- **Purpose:** closes a pipette's cylinder over its spring-loaded seal, guides the piston, and lines the cylinder up with the handle's tube. The seal must stay shut in when the cylinder is off the handle.
- **Cylinder:** height 0 is the floor of its socket, threaded M14 × 1 inside from there up. Below the floor the bore is 9.3 mm, opening to 9.9 mm in the last 0.4 mm.
- **Spring:** 8.7 mm outside, 7.3 mm inside; pushes up with 4.3 N at −1.3 mm. A sleeve inside it reaches −1.7 mm.
- **Handle's tube:** screws into the same socket. Its end face, 10.9 to 12.8 mm across, bears on the part at +2.7 mm. The tube is free inside up to +11 mm.
- **Piston:** 5.00 mm, ground steel; enters from above as the cylinder is fitted.
- **Load:** hand tightening to 300 N·mm, plus 50 N upward when a tip is fitted.
- **Environment:** sample vapour; autoclaved off the handle, 121 °C for 20 minutes.
- **Volume:** 20,000 a year.

One part has to locate on the cylinder, the tube and the piston, so I make it a stepped ring, injection moulded in PVDF. That bears the autoclave, and without glass filler it will not score the piston.

- **Thread:** M14 × 1 on the flange, formed by two slides. It uses the socket's own thread and holds the spring's 4.3 N when the handle is off.
- **Flange:** 2.7 mm high, clamped between floor and tube. Tightening gives about 300 / (0.2 × 14) = 107 N. With 50 N from the tip, that is at most 157 N on 35 mm², or 4.5 MPa.
- **Alignment:** a 9.14 mm spigot enters the cylinder and a 10.7 mm pilot the tube, with 0.07 and 0.1 mm of clearance a side. The spigot's end seats the spring.
- **Bore:** 5.2 mm at the spring end, guiding over 2.2 mm. Above it a funnel opens to 8.6 mm and catches the piston.
- **Slot:** 1.6 mm wide and 1.7 mm deep across the pilot's rim, for a wide flat screwdriver. It ends 0.3 mm above the flange, whose clamped face stays whole.

The model, in build123d:

```python
"""Guide bush."""

from build123d import *

CUT = Mode.SUBTRACT
UP = (Align.CENTER, Align.CENTER, Align.MIN)
PISTON_D = 5
SPRING_BORE = 9.1
BUSH_FLANGE = 2.7
BUSH_SPIGOT = 1.3
BUSH_PILOT = 2
THREAD_D = 14


def spin(*profile, mode=Mode.ADD):
    """Revolves an outline of (r, z) about Z."""
    return revolve(Face(Wire.make_polygon([(r, 0, z) for r, z in profile])), Axis.Z, mode=mode)


r, bore, crest, top = SPRING_BORE / 2 + 0.02, PISTON_D / 2 + 0.1, THREAD_D / 2, BUSH_FLANGE + BUSH_PILOT
with BuildPart() as bush:
    spin((bore, -BUSH_SPIGOT), (r - 0.2, -BUSH_SPIGOT), (r, 0.3 - BUSH_SPIGOT), (r, 0), (crest - 0.3, 0), (crest, 0.2), (crest, BUSH_FLANGE), (5.35, BUSH_FLANGE),
         (5.35, top - 0.5), (5.1, top), (4.3, top), (3.9, BUSH_FLANGE - 0.5), (bore + 0.03, 0.9))
    with Locations((0, 0, BUSH_FLANGE + 0.3)):  # screwdriver slot
        Box(THREAD_D, 1.6, BUSH_PILOT, align=UP, mode=CUT)

result = bush.part
```
